An air reservoir for a small whistle has one moving wall, which this piece forms. Measured from the face of the air chest, the fixed wall opposite is 44 mm long and 29 mm high; thin skin is glued round the edges of both, and a folded strip of 0.3 mm skin hinges the moving wall at the chest. It swings 6 degrees. A coil spring, 5 mm outside and 4.4 mm inside, pushes on it from outside at 32 mm, half-way up. Through the spring runs a fixed M2 screw that must lift a 9 × 5 mm leather flap on the inner face when the reservoir is full, and let out up to 20 cm³/s. Pressure: 1.1 kPa at most. Yearly number: 300.

Skin and glue hold well on wood, so the wall is a sawn maple board. The air's push is only 0.0011 × 43 × 29 = 1.4 N. The 4 mm thickness is there for the skin, which needs that width of edge to be glued on.

The board is 29 mm high and ends level with the fixed wall, but starts 1 mm from the chest to leave room for the hinge's fold. Its root is bevelled 30 degrees away from the hinge.

A 3.5 mm hole at 32 mm lets the screw reach the flap. Round the screw 6.5 mm² stay open, so 20 cm³/s pass at about 3 m/s with hardly any loss. On the outside the hole is sunk to 5.5 mm, 1 mm deep: the spring sits on the ledge and can't wander.

The part in build123d (millimetres):

```python
"""Reservoir board. When the reservoir is full, the relief screw reaches through the hole and lifts the relief flap."""

import math
from build123d import *

BELLOWS_AT = (-28, -18, 23)
BOARD_L = 44
BOARD_H = 29
BOARD_T = 4
ROOT_BEVEL = 30
HINGE_GAP = 1
SEAT_Y = 32
RESERVOIR_SPRING_Z = 37.5
CUT = Mode.SUBTRACT


def tan(a):
    return math.tan(math.radians(a))


def outline(points, plane=Plane.XY):
    """A closed outline; a third number rounds that corner."""
    with BuildSketch(plane) as sketch:
        Polygon(*[p[:2] for p in points], align=None)
        for x, y, *radius in points:
            if radius:
                fillet(sketch.vertices().sort_by_distance((x, y, 0))[0], radius[0])
    return sketch.sketch


def half(profile):
    return outline(profile, Plane.XZ)


def drill(at, along, d, depth, point=False):
    """The room that a drill leaves, from at, to depth at its full diameter."""
    with BuildPart() as hole:
        revolve(half([(0, -0.6), (d / 2, -0.6), (d / 2, depth), (0, depth + 0.3 * d * point)]))
    return Plane(at, z_dir=along) * hole.part


SEAT_DEPTH = 1
SEAT_Z, SEAT_D = RESERVOIR_SPRING_Z - BELLOWS_AT[2], 5.5


def board(root=0, bevel=0):
    """A moving board stands clear of the chest, and is bevelled away from its hinge."""
    with BuildPart() as piece:
        extrude(outline([(BOARD_T / 2, root), (BOARD_T / 2, BOARD_L), (-BOARD_T / 2, BOARD_L), (-BOARD_T / 2, root + BOARD_T * tan(bevel))]), BOARD_H)
    return piece.part


with BuildPart() as piece:
    add(board(HINGE_GAP, ROOT_BEVEL))
    add(drill((-BOARD_T / 2, SEAT_Y, SEAT_Z), (1, 0, 0), 3.5, BOARD_T + 1), mode=CUT)
    add(drill((-BOARD_T / 2, SEAT_Y, SEAT_Z), (1, 0, 0), SEAT_D, SEAT_DEPTH), mode=CUT)

result = piece.part
```
